Lid of a mower's electrics box, which also carries the operating panel.

- Datum: the box's middle across, the outside of its front wall, and its underside. The box is 848 mm wide, 295 mm deep and 258 mm high with its lid. Its rear wall is only 46 mm high, for access.
- Hinge: 8 mm shoulder screws in both ends, 15 mm behind the front wall and 221 mm up, with 1.6 mm washers between end and lid. It opens by 113°.
- Panel, facing up and back: 22 mm devices at 135, 254, 312 and 368 mm right of the middle, seen from behind, and a 46 × 27 mm meter at 194. The tallest bezel is 46 mm high.
- Latch: on the rear, 388 mm left and 68 mm up; 22 mm neck, two M4 screws 52 mm apart.
- A 150 N gas spring pushes on its right end.
- Rain and spray. 300 a year.

The lid has to be top, panel and rear wall in one, so that opening it bares the box from above and behind. One sheet of 1.2 mm DC01 does this. Its long folds make a 14 mm front lip, the top, a 45° slope and a rear flap that hangs over the low rear wall.

The slope is 52 mm high and 52 mm deep, so its face is 74 mm long and takes the 46 mm bezel. It has four 22.3 mm holes and the meter's window.

Two side skirts, 55 mm deep, are folded before the slope and the flap, which would otherwise stand 256 mm up in the way of the press brake's beam. They carry the 8.3 mm hinge holes and stand off the box's ends by the washers' 1.6 mm. They also stiffen the top against the gas spring.

Laser cutting puts every opening in the flat blank, which suits 300 a year. Two 6 mm holes in the top serve to hang the lid for coating and are plugged afterwards.

The model, in CadQuery:

```python
"""Box lid. The origin lies under the box's middle, 147.5 mm behind the outside of its front wall; x points left as seen from behind, y to the rear."""

import cadquery as cq

SIDES = (-1, 1)
CLEAR = {3: 3.4, 4: 4.5, 5: 5.5, 6: 6.6, 8: 9, 10: 11, 12: 13.5}  # clearance holes, ISO 273 medium
WASHER = {6: (6.4, 12, 1.6), 8: (8.4, 16, 1.6), 10: (10.5, 20, 2), 12: (13, 24, 2.5), 16: (17, 30, 3)}  # ISO 7089
FRAME_TOP = 290
SHEET = 1.2
BOX_X = 424
BOX_Y = (455, 750)
BOX_TOP = 548
BOX_SLOPE = 52
LID_LIP = 14
LID_SKIRT = 55
LID_HOLES = (412, 684, 6)
LID_PIVOT = (470, 511)
PANEL_X = {"isolator": -135, "meter": -194, "button": -254, "socket": -312, "stop": -368}
PANEL_HOLE = 22.3
METER = (46, 27)
LATCH = (388, 322)
LATCH_SCREWS = 52
LID_Y = (BOX_Y[0] - SHEET - 0.5, BOX_Y[1] + SHEET + 0.5)
BOX_MIDDLE = sum(BOX_Y) / 2


def bent(points, t, r=None):
    """The section of a folded sheet of thickness t. The points are the corners of its outer face; the metal lies to their left."""
    r = r or t
    line = [cq.Vector(*p) for p in points]
    ways = [(b - a).normalized() for a, b in zip(line, line[1:])]
    left = [cq.Vector(-w.y, w.x) for w in ways]
    inner = [p + (a + b) * (t / (1 + a.dot(b))) for p, a, b in zip(line, left[:1] + left, left + left[-1:])]
    section = cq.Sketch().polygon([p.toTuple() for p in line + inner[::-1] + line[:1]])
    for k in range(1, len(line) - 1):
        hollow, back = (inner[k], line[k]) if ways[k - 1].cross(ways[k]).z > 0 else (line[k], inner[k])
        for corner, radius in ((hollow, r), (back, r + t)):
            section = section.reset().vertices(cq.selectors.NearestToPointSelector(corner.toTuple())).fillet(radius)
    return section.reset()


BOX_H = BOX_TOP - FRAME_TOP
LID_X = BOX_X + 0.5

front, rear = (y - BOX_MIDDLE for y in LID_Y)
half, relief = BOX_X + SHEET + WASHER[8][2], 2 * SHEET + 0.5

# the lid's sloping face
panel = cq.Plane(origin=(0, rear - BOX_SLOPE / 2, BOX_H - BOX_SLOPE / 2), xDir=(1, 0, 0), normal=(0, 1, 1))

cover = (
    cq.Workplane("YZ")
    .placeSketch(bent([(rear, 2), (rear, BOX_H - BOX_SLOPE), (rear - BOX_SLOPE, BOX_H), (front, BOX_H), (front, BOX_H - LID_LIP)], SHEET))
    .extrude(LID_X, both=True)
)
skirts = (
    cq.Workplane("XZ", origin=(0, front + relief, 0))
    .placeSketch(bent([(half, BOX_H - LID_SKIRT), (half, BOX_H), (-half, BOX_H), (-half, BOX_H - LID_SKIRT)], SHEET, 1))
    .extrude(front - rear + BOX_SLOPE + 2 * relief)
)
pivot = (
    cq.Workplane("YZ", origin=(0, LID_PIVOT[0] - BOX_MIDDLE, LID_PIVOT[1] - FRAME_TOP))
    .circle(8.3 / 2)
    .extrude(half, both=True)
)
controls = (
    cq.Workplane(panel)
    .pushPoints([(x, 0) for name, x in PANEL_X.items() if name != "meter"])
    .circle(PANEL_HOLE / 2)  # IEC 60947-5-1, 22 mm
    .extrude(2 * SHEET, both=True)
)
meter = cq.Workplane(panel).center(PANEL_X["meter"], 0).rect(*METER).extrude(2 * SHEET, both=True)
latch = (
    cq.Workplane("XZ", origin=(LATCH[0], rear, LATCH[1] - FRAME_TOP + 36))
    .circle(PANEL_HOLE / 2)
    .rarray(LATCH_SCREWS, 1, 2, 1)
    .circle(CLEAR[4] / 2)
    .extrude(2 * SHEET, both=True)
)
hangers = (
    cq.Workplane("XY", origin=(0, 0, BOX_H))
    .pushPoints([(s * LID_HOLES[0], LID_HOLES[1] - BOX_MIDDLE) for s in SIDES])
    .circle(LID_HOLES[2] / 2)  # it hangs by these to be coated
    .extrude(2 * SHEET, both=True)
)

result = cover.union(skirts).cut(pivot).cut(controls).cut(meter).cut(latch).cut(hangers)
```
